We need the fork that carries a welding robot's wrist, 300 a year. Datum: the wrist's centre; x runs back along the forearm, y across.

At x = 292 it meets the forearm tube: a 70 mm recess, six M5 threads at a radius of 42, and a 6 mm pin at 46. The wrist body, 96 wide, bends ±130° between the fork's arms and sweeps a radius of 89. On the bend axis, a bearing housing with a 56 mm pilot seats at y = -54, and a 70 mm gear unit at y = 59.5.

Two motors, 40 mm square and 96 long, lie across behind the wrist, 197.5 and 245 from the bend axis. Each drives a belt outside one arm, out to y = ±77.5, which must stay dry and clean. The motors' leads come in through the forearm tube, and a tool's air or sensor line may be drawn on from there and out between the arms.

The tool is 6 kg, 0.2 m ahead of the axis. Twist about the forearm reaches 98 N m. Weight here costs the whole robot.

Weight and hollow rooms point to A356, sand-cast on one core and heat-treated to T6. Milling it from solid would waste most of the block, and 300 a year won't pay for a die.

Each arm is a tray open to the outside. A 5.5 mm skin parts the slot from the belt room, and a rim at y = ±78 stiffens the arm and takes a cover. The slot is 100 mm wide at the wrist body, 2 mm clear on each side, and ends 161 mm behind the axis, well past the 89 mm sweep. Inside it, round bosses lengthen the two bores to 10 and 21.5 mm.

The motors share a room behind the slot, and go in from the sides through machined windows. A 32 mm hole for the tool's line and three 10 mm holes for the upper M5 screws open from the slot into this room, and the windows lead on to the belts. A membrane grommet and three plugs must close these holes to keep the belts dry.

A 70 mm spigot, 4 high, centres the fork on the forearm. At 98 N m each of the six M5 screws must hold 98/0.042/6 = 390 N by friction; 7 kN of preload gives about 1,000.

The model, in CadQuery:

```python
"""Wrist fork."""

import math
import cadquery as cq

WAYS = {"+X": (1, 0, 0), "-X": (-1, 0, 0), "+Y": (0, 1, 0), "-Y": (0, -1, 0), "+Z": (0, 0, 1), "-Z": (0, 0, -1)}
PITCH = {3: 0.5, 4: 0.7, 5: 0.8, 6: 1.0, 8: 1.25, 10: 1.5, 12: 1.75, 16: 2}
CLEARANCE = {3: 3.4, 4: 4.5, 5: 5.5, 6: 6.6, 8: 9, 10: 11}
CENTRE = (0, 0)


class Bolts:
    def __init__(self, way, level, points, d, length):
        self.way, self.level, self.points, self.d, self.length = way, level, points, d, length  # level: under the head


def sign(way):
    return 1 if way[0] == "+" else -1


def polar(radius, angle, at=CENTRE):
    return at[0] + radius * math.cos(math.radians(angle)), at[1] + radius * math.sin(math.radians(angle))


def ring(count, pcd, start=0, at=CENTRE):
    return [polar(pcd / 2, start + 360 * k / count, at) for k in range(count)]


def shifted(items, at):
    return [(u + at[0], v + at[1], *rest) for u, v, *rest in items]


def swung(items, angle):
    return [(*polar(u, angle, polar(v, angle + 90)), *rest) for u, v, *rest in items]


def box(u0, u1, v0, v1, r):
    return [(u1 - r, v0 + r, r), (u1 - r, v1 - r, r), (u0 + r, v1 - r, r), (u0 + r, v0 + r, r)]


def grown(outline, by):
    return [(u, v, r + by) for u, v, r in outline]


def corners(*points):
    """The outline of a polygon whose corners (u, v) or (u, v, radius) are rounded."""
    if sum(a[0] * b[1] - a[1] * b[0] for a, b in zip(points, points[1:] + points[:1])) < 0:
        points = points[::-1]
    outline = []
    for before, (u, v, *r), after in zip(points[-1:] + points[:-1], points, points[1:] + points[:1]):
        a, b = (cq.Vector(p[0] - u, p[1] - v).normalized() for p in (before, after))
        centre = cq.Vector(u, v) + (a + b) * (r[0] / abs(a.cross(b).z) if r else 0)
        outline.append((centre.x, centre.y, math.copysign(r[0], b.cross(a).z) if r else 0))
    return outline


FOREARM = 835  # from the elbow's axis to the wrist centre
STOCK = 3  # machining stock on castings
DRAFT = 1.2  # in degrees, on the outside and the bosses; the trays' walls have 2
SLIP = 0.04  # clearance of a pilot
GASKET_GAP = 0.8
DOWEL = (6, 16)
ZERO_NOTCH = 4
BARREL_FRONT = -198
J5_BELT_SPAN = 197.5
J6_BELT_SPAN = 245
TUBE_START = BARREL_FRONT - 1
TUBE_L = 344
FORK_FLANGE_R = 59
FORK_DOWEL = (46, 0)
FORK_BACK = FOREARM + TUBE_START - TUBE_L
CHEEK = [(0, 0, 46), (205, -74, -80), (269, 4, 18), (241, 39, 46)]  # the covers' outline
CHEEK_PROUD, CHEEK_RIM, CHEEK_FLOOR, CHEEK_SEAT = 5.5, 78, 57, 54
CHEEK_STEP = (66, 1.5)  # where the body steps down to the covers' rims, and how far
HUMP_RIBS, BEAD_R, BEAD_H = (229, 240, 251), 3, 1.2  # along the slope; a bead like them runs from the slot to the first
CHEEK_BOSS_R, CHEEK_BOSS_Y = 40, (-44, 38)  # inside the slot, on each side of the wrist body
SLOT_HALF, SLOT_END, SLOT_R, SLOT_BEVEL, FORK_SLOPE = 51.5, 161, 30, 3, 9.2
SLOT_MOUTH = (44, 50)  # round the wrist body the slot is narrower: up to where, and its half width
BELLY_R, BELLY_ROOM_R, TORCH_HOLE_R, TORCH_WALL = 30, 24, 16, 7
MOTOR_ROOM, MOTOR_ROOM_HALF = [(179, 19, 9), (268, 22, 12), (241, 39, 41), (179, 62, 9)], 47
FORK_PILOT = (70, 4)
FORK_SCREWS = Bolts("-X", FORK_BACK - 6, [polar(42, a) for a in (60, 90, 120, 240, 270, 300)], 5, 16)
WRIST_COVER_HOLES = [(-41, 0), (14.5, 43.5), (95.5, 56.5), (181.5, 70.5), (246, 79.5), (281.5, 21), (254, -3), (180.5, 7.5), (98.5, -15), (24, -35.5)]
WRIST_COVER_SCREWS = [Bolts(w, sign(w) * (CHEEK_RIM + GASKET_GAP + 2), WRIST_COVER_HOLES, 4, 12) for w in ("-Y", "+Y")]
J5_BELT_ANGLE, J6_BELT_ANGLE = 12.5, 11
J5_MOTOR, J6_MOTOR = polar(J5_BELT_SPAN, J5_BELT_ANGLE), polar(J6_BELT_SPAN, J6_BELT_ANGLE)
PLATE_T = 4
PLATE_SLOTS = [(-27, -8), (-27, 8), (27, 0)]
WRIST_SIDES = (("+Y", J5_MOTOR), ("-Y", J6_MOTOR))
PLATE_SCREWS = [Bolts(w, sign(w) * (CHEEK_SEAT + PLATE_T), shifted(PLATE_SLOTS, at), 4, 12) for w, at in WRIST_SIDES]
J5_FACE = 59.5
J5_D = 70
J5_HOUSING_T = 6
J5_LOBES = [(*polar(38.5, a), 3.5) for a in (336.5, 12.5, 48.5, 105, 140, 220, 262)]  # they lie between the cover's bosses
J5_HOUSING = [*J5_LOBES[:5], (0, 0, J5_D / 2), *J5_LOBES[5:], (0, 0, J5_D / 2)]
J5_HOUSING_SCREWS = Bolts("+Y", J5_FACE + J5_HOUSING_T, [lobe[:2] for lobe in J5_LOBES], 3, 14)
CHEEK_SCREWS = Bolts("-Y", -CHEEK_SEAT - 5, ring(4, 65, 45), 4, 14)


def spot(way, level, u=0, v=0):
    return {"X": (level, u, v), "Y": (u, level, v), "Z": (u, v, level)}[way[-1]]


def plane(way, level, at=CENTRE):
    return cq.Plane(spot(way, level, *at), (0, 1, 0) if way[1] == "X" else (1, 0, 0), WAYS[way])


def local(way, u, v):
    return (u, -v) if way in ("-X", "+Y", "-Z") else (u, v)


def trace(outline):
    """An outline's arcs as (start, middle, end); straight lines join them."""
    normals = [math.degrees(math.atan2(b[1] - a[1], b[0] - a[0]) - math.acos(max(-1, min(1, round((a[2] - b[2]) / math.dist(a[:2], b[:2]), 12)))))
               for a, b in zip(outline, outline[1:] + outline[:1])]
    arcs = []
    for (u, v, r), first, last in zip(outline, normals[-1:] + normals[:-1], normals):
        sweep = (last - first) % 360 if r > 0 else -((first - last) % 360)
        arcs.append([polar(r, first + sweep * f, (u, v)) for f in (0, 0.5, 1)])
    return arcs


def shape(outline, way="+Z", level=0, where=None):
    """A sketch of an outline."""
    sketch = cq.Workplane(where or plane(way, level))
    if len(outline) == 1:
        return sketch.pushPoints([local(way, *outline[0][:2])]).circle(outline[0][2])
    arcs = [[local(way, *p) for p in arc] for arc in trace(outline)]
    sketch = sketch.moveTo(*arcs[0][0])
    for arc, following in zip(arcs, arcs[1:] + arcs[:1]):
        if math.dist(arc[0], arc[2]) > 1e-6:
            sketch = sketch.threePointArc(arc[1], arc[2])
        if math.dist(arc[2], following[0]) > 1e-6:
            sketch = sketch.lineTo(*following[0])
    return sketch.close()


def slab(axis, start, end, outline, taper=0, edge=0):
    """An outline extruded from one level to another, with draft and a rounded far edge."""
    way = ("+" if end > start else "-") + axis
    body = shape(outline, way, start).extrude(abs(end - start), taper=taper)
    if edge:
        body = body.faces((">" if end > start else "<") + axis).edges().fillet(edge)
    return body


def pillow(axis, low, high, outline, edge):
    """An outline extruded between two levels, with both edges rounded."""
    return shape(outline, "+" + axis, low).extrude(high - low).faces(f"<{axis} or >{axis}").edges().fillet(edge)


def turned(axis, profile, at=CENTRE):
    """A profile of (radius, level) or (radius, level, corner radius), revolved."""
    across = cq.Vector((0, 1, 0) if axis == "X" else (1, 0, 0))
    where = cq.Plane(spot(axis, 0, *at), across, across.cross(cq.Vector(WAYS["+" + axis])))
    return shape(corners(*profile), where=where).revolve(360, (0, 0, 0), (0, 1, 0))


def peg(axis, start, end, at, radius, edge=0):
    """A round boss with draft."""
    top = radius - abs(end - start) * math.tan(math.radians(DRAFT))
    return turned(axis, [(0, start), (radius, start), (top, end, edge) if edge else (top, end), (0, end)], at)


def roof(low, high, half=250):
    """What lies between two faces across X, which lean in by the draft from the parting at 0."""
    lean = half * math.tan(math.radians(DRAFT))
    points = [(low, 0), (low + lean, half), (high - lean, half), (high, 0), (high - lean, -half), (low + lean, -half)]
    return cq.Workplane("XY").polyline(points).close().extrude(400, both=True)


def together(pieces):
    """Several pieces on one stack."""
    return cq.Workplane().newObject([solid for piece in pieces for solid in piece.vals()])


def holes(way, level, points, d, depth, kind="drill", pitch=0):
    """Holes of a kind: drill, flat, ream or tap."""
    r = d / 2
    if kind == "tap":
        core = r - pitch / 2
        profile = [(r, -depth), (core, -depth), (core, -depth - 2 * pitch), (0, -depth - 2 * pitch - 0.364 * core)]
    elif kind == "ream":
        profile = [(r, -depth), (r - 0.1, -depth), (r - 0.1, -depth - 1), (0, -depth - 1 - 0.364 * (r - 0.1))]
    else:
        profile = [(r, -depth), (0, -depth - r * {"drill": 0.364, "flat": 0}[kind])]  # points of 140 and 180 degrees
    drill = turned("Z", [(0, 0), (r, 0), *profile]).val()
    return cq.Workplane().newObject([drill.moved(cq.Location(plane(way, level, at))) for at in points])


def seat(axis, top, floor, d, fit=False):
    """A round recess; one for a fit has a lead at its mouth."""
    r, lead = d / 2, math.copysign(0.5, top - floor)
    mouth = [(r, top - lead), (r + 0.5, top)] if fit else [(r, top)]
    return turned(axis, [(0, floor), (r, floor), *mouth, (0, top)])


def spigot(axis, top, floor, d, raw):
    """The room round a pilot that is left standing in a face."""
    r, lead = d / 2, math.copysign(0.5, top - floor)
    return turned(axis, [(r, floor), (raw / 2, floor), (raw / 2, top), (r - 0.5, top), (r, top - lead)])


def sunk(bolts, level, d):
    return holes(bolts.way, level, bolts.points, d, abs(level - bolts.level), "flat")


def tapped(bolts, level, through=0):
    """The threads for these screws in a face at this level: two pitches deeper than they reach, or through a wall."""
    pitch = PITCH[bolts.d]
    depth = (through or bolts.length - abs(bolts.level - level)) + 2 * pitch
    return holes(bolts.way, level, bolts.points, bolts.d, round(depth, 1), "tap", pitch)


def zero_notch(axis, level, floor, start, end):
    return slab(axis, level, floor, [(*start, ZERO_NOTCH / 2), (*end, ZERO_NOTCH / 2)])


def dowel_hole(way, level, at):
    return holes(way, level, [at], DOWEL[0], DOWEL[1] / 2 + 1, "ream")


def fork_outside():
    back, (step_y, step), bead = FORK_BACK + FORK_PILOT[1] + 2, CHEEK_STEP, CHEEK[0][2] + CHEEK_PROUD + BEAD_H - BEAD_R
    body = cq.Workplane()
    for side in (-1, 1):
        body = (
            body.union(slab("Y", 0, side * step_y, grown(CHEEK, CHEEK_PROUD), DRAFT, 1))
            .union(slab("Y", 0, side * (CHEEK_RIM + STOCK), grown(CHEEK, CHEEK_PROUD - step), DRAFT, 4.5))
            .union(together([slab("Y", 0, side * (step_y - 2), swung([(u, bead, BEAD_R)], FORK_SLOPE), DRAFT, 1) for u in HUMP_RIBS]))
        )
    long_bead = slab("X", SLOT_END, HUMP_RIBS[0], [(0, bead - 0.2, BEAD_R)]).rotate((0, 0, 0), (0, 1, 0), -FORK_SLOPE)
    belly = turned("X", [(0, SLOT_END - 10), (BELLY_R, SLOT_END - 9), (BELLY_R, FORK_BACK - 30, 30), (BELLY_R + 4, FORK_BACK - 14, 2),
                         (FORK_FLANGE_R, FORK_BACK - 11, 3), (FORK_FLANGE_R, back + 2), (0, back + 2)])
    return body.union(long_bead).union(belly).intersect(roof(-100, back + 1))


def fork_trays():
    """The belt rooms in the two cheeks, with the bosses of the cover screws"""
    trays = []
    for side in (-1, 1):
        tray = slab("Y", side * (CHEEK_RIM + STOCK + 1), side * CHEEK_FLOOR, grown(CHEEK, -3.5), 2, 2.5)
        tray = tray.cut(together([peg("Y", side * (CHEEK_FLOOR - 1), side * (CHEEK_RIM + STOCK + 2), at, 4.6) for at in WRIST_COVER_HOLES]))
        if side > 0:
            tray = tray.cut(slab("Y", CHEEK_FLOOR - 1, J5_FACE + 2, [(0, 0, CHEEK[0][2] - 1)]))
        trays.append(tray)
    return trays


def slot(start, end, by=0):
    half, r = SLOT_HALF + by, SLOT_R + by
    return corners((start, -half), (end + by, -half, r), (end + by, half, r), (start, half))


def fork_rooms():
    """The slot between the cheeks, and the motor room with the way of a tool's air or sensor line."""
    top, slope = CHEEK[0][2] + CHEEK_PROUD, math.radians(FORK_SLOPE)
    mouth = slot(-30, (SLOT_END + top * math.sin(slope)) / math.cos(slope), SLOT_BEVEL + 2)
    return (
        slab("Z", -80, 110, slot(-85, SLOT_END))
        .cut(together([slab("Y", side * (SLOT_HALF + 1), side * SLOT_MOUTH[1], box(-90, SLOT_MOUTH[0], -90, 120, 0)) for side in (-1, 1)]))
        .union(slab("Z", top + 1, top - SLOT_BEVEL - 4, mouth, 45).rotate((0, 0, 0), (0, 1, 0), -FORK_SLOPE))
        .cut(together([peg("Y", math.copysign(SLOT_HALF + 1, y), y, CENTRE, CHEEK_BOSS_R, 2) for y in CHEEK_BOSS_Y]))
        .union(together([slab("Y", 0, end, [(0, 0, r)]) for end, r in ((-CHEEK_FLOOR, 25), (J5_FACE + 2, J5_D / 2 - STOCK))]))
        .union(pillow("Y", -MOTOR_ROOM_HALF, MOTOR_ROOM_HALF, MOTOR_ROOM, 3))
        .union(turned("X", [(0, SLOT_END - 20), (TORCH_HOLE_R, SLOT_END - 20), (TORCH_HOLE_R, SLOT_END + TORCH_WALL), (BELLY_ROOM_R, SLOT_END + TORCH_WALL, 3),
                            (BELLY_ROOM_R, FORK_BACK + 45), (0, FORK_BACK + 45)]))
    )


FORK_CUTS = [
    *(cut for (w, at), covers, plate in zip(WRIST_SIDES, WRIST_COVER_SCREWS[::-1], PLATE_SCREWS) for s in [sign(w)] for cut in (
        slab("Y", s * CHEEK_RIM, s * (CHEEK_RIM + STOCK + 1), box(-55, FORK_BACK + 5, -55, 95, 0)),
        slab("Y", s * CHEEK_RIM, s * CHEEK_SEAT, shifted(box(-34, 34, -22, 22, 8), at)),
        slab("Y", s * CHEEK_RIM, s * (MOTOR_ROOM_HALF - 1), shifted(corners((-22, -21, 4.5), (-11, -21), (-11, -30, 4.5), (11, -30, 4.5), (11, -21), (22, -21, 4.5), (22, 21, 4.5), (-22, 21, 4.5)), at)),
        tapped(covers, s * CHEEK_RIM),
        tapped(plate, s * CHEEK_SEAT))),
    seat("Y", -CHEEK_RIM, -CHEEK_SEAT, 75),
    seat("Y", -CHEEK_SEAT, CHEEK_BOSS_Y[0] + 1, 56, fit=True),
    tapped(CHEEK_SCREWS, -CHEEK_SEAT, CHEEK_SEAT + CHEEK_BOSS_Y[0] + 0.5),
    slab("Y", CHEEK_RIM, J5_FACE, grown(J5_HOUSING, 0.7)),
    seat("Y", J5_FACE, CHEEK_BOSS_Y[1] - 1, J5_D, fit=True),
    tapped(J5_HOUSING_SCREWS, J5_FACE),
    zero_notch("X", -CHEEK[0][2] - CHEEK_PROUD, -CHEEK[0][2] - CHEEK_PROUD + 3, (SLOT_MOUTH[1] - 2, 0), (SLOT_MOUTH[1] + 6, 0)),
    seat("X", FORK_BACK + FORK_PILOT[1] + 3.5, FORK_BACK + FORK_PILOT[1], 132),
    spigot("X", FORK_BACK + FORK_PILOT[1], FORK_BACK, FORK_PILOT[0] - SLIP, 132),
    seat("X", FORK_BACK + FORK_PILOT[1], FORK_BACK - 13, 56),
    holes("+X", FORK_BACK, FORK_SCREWS.points, CLEARANCE[5], 8),
    dowel_hole("+X", FORK_BACK, FORK_DOWEL),
    sunk(FORK_SCREWS, SLOT_END - 1, 10),
]

result = fork_outside().cut(together([*fork_trays(), fork_rooms()])).cut(together(FORK_CUTS))
```
